- Drinks spilled on a simulator run through decorative openings in its housing. This part catches them above the electrics and sends them out again.
- Datum: inside face of the vertical wall, at the lower lip of two drain louvres. Each louvre is 66 mm long, centred 135 either side of the middle. Right below them are two more of the same length, for air, open from 7 to 19 mm below the datum.
- The wall leans inwards from 30 mm above the datum, at 36.5° from vertical. The openings in that slope span ±284 mm, and drops fall from 10 to 43 mm behind the wall.
- Cables run 60 mm behind the wall. Servo drives stand 53 mm behind it and rise 9 mm above the datum. The computer reaches to 33 mm from the wall, its top 11 mm below the datum.
- The same openings are an air outlet of 98 cm², which must not be choked.
- It carries only its own weight and the liquid. Indoors, 5 to 35 °C.
- Three per machine, 360 a year.

The drops fix the plan size. The tray is 600 mm long, past the last opening at each end, and 46 mm deep, just beyond the furthest drop at 43. The back's outer face stands at 47.2 mm, so it still clears the drives by 5.8 mm, and the cables. The floor's underside clears the computer by 9.8 mm.

The floor's top face lies level with the louvres' lower lips, so liquid drains down to a film. The floor has no fall, so 2 to 3 mm, up to about 80 ml, stays until it dries. A 22 mm apron folds down against the wall and gives the adhesive sealant its area. Bonding leaves no screw heads on the visible face. A plain apron would cover the two air louvres below the drains, and sealant could squeeze out through them. So the apron has two notches in its lower edge, 70 mm long and 15 mm high, centred 135 either side of the middle. The 7 mm left above each notch still takes the sealant, there in a thin bead along the bend, because the notch ends level with the louvre's upper edge.

The back rises 62 mm against splashes. That leaves about 18 mm to the sloping wall over nearly 600 mm, or about 105 cm², slightly more than the openings themselves. The ends are 20 mm high.

I laser-cut and fold it from 1.2 mm DC01 and powder-coat it. The corners stay open at the bends, and the sealant closes them, so no corner needs welding.

CAD program (CadQuery, mm):

```python
"""Drip tray. Catches what comes through the chevrons and lets it out by the top louvres. It is bedded in adhesive sealant, which closes its corners too.
Origin: the middle of its floor's edge, on the wall."""

import cadquery as cq
from cadquery.selectors import NearestToPointSelector

TRAY_L, TRAY_DEPTH, TRAY_BACK, TRAY_END, TRAY_APRON, TRAY_T = 600, 46, 62, 20, 22, 1.2
VENT_U, VENT_NOTCH = 135, (70, 15)  # the notches keep the apron off the two air louvres below the drains

bend = 2 * TRAY_T

# Apron, floor and back: one folded sheet, each bend one thickness in radius
tray = (
    cq.Workplane("XZ", origin=(0, TRAY_L / 2 - bend, 0))
    .polyline([
        (0, -TRAY_APRON),
        (0, 0),
        (-TRAY_DEPTH, 0),
        (-TRAY_DEPTH, TRAY_BACK),
        (-TRAY_DEPTH - TRAY_T, TRAY_BACK),
        (-TRAY_DEPTH - TRAY_T, -TRAY_T),
        (-TRAY_T, -TRAY_T),
        (-TRAY_T, -TRAY_APRON),
    ])
    .close()
    .extrude(TRAY_L - 2 * bend)
    .edges("|Y")
    .edges(NearestToPointSelector((0, 0, 0)) + NearestToPointSelector((-TRAY_DEPTH - TRAY_T, 0, -TRAY_T)))
    .fillet(bend)
    .edges("|Y")
    .edges(NearestToPointSelector((-TRAY_DEPTH, 0, 0)) + NearestToPointSelector((-TRAY_T, 0, -TRAY_T)))
    .fillet(TRAY_T)
)

# Upturned ends, between the bends of the apron and the back
end_width = TRAY_DEPTH - TRAY_T - bend
inside = (
    cq.Workplane("YZ", origin=(TRAY_T - TRAY_DEPTH, 0, 0))
    .box(TRAY_L - 2 * TRAY_T, TRAY_END, end_width, centered=(True, False, False))
    .edges("|X and <Z")
    .fillet(TRAY_T)
)
ends = (
    cq.Workplane("YZ", origin=(TRAY_T - TRAY_DEPTH, 0, -TRAY_T))
    .box(TRAY_L, TRAY_END + TRAY_T, end_width, centered=(True, False, False))
    .edges("|X and <Z")
    .fillet(bend)
    .cut(inside)
)

notches = (
    cq.Workplane("YZ")
    .pushPoints([(u, -TRAY_APRON + VENT_NOTCH[1] / 2) for u in (-VENT_U, VENT_U)])
    .rect(*VENT_NOTCH)
    .extrude(-TRAY_T)
)

result = tray.union(ends).cut(notches)
```
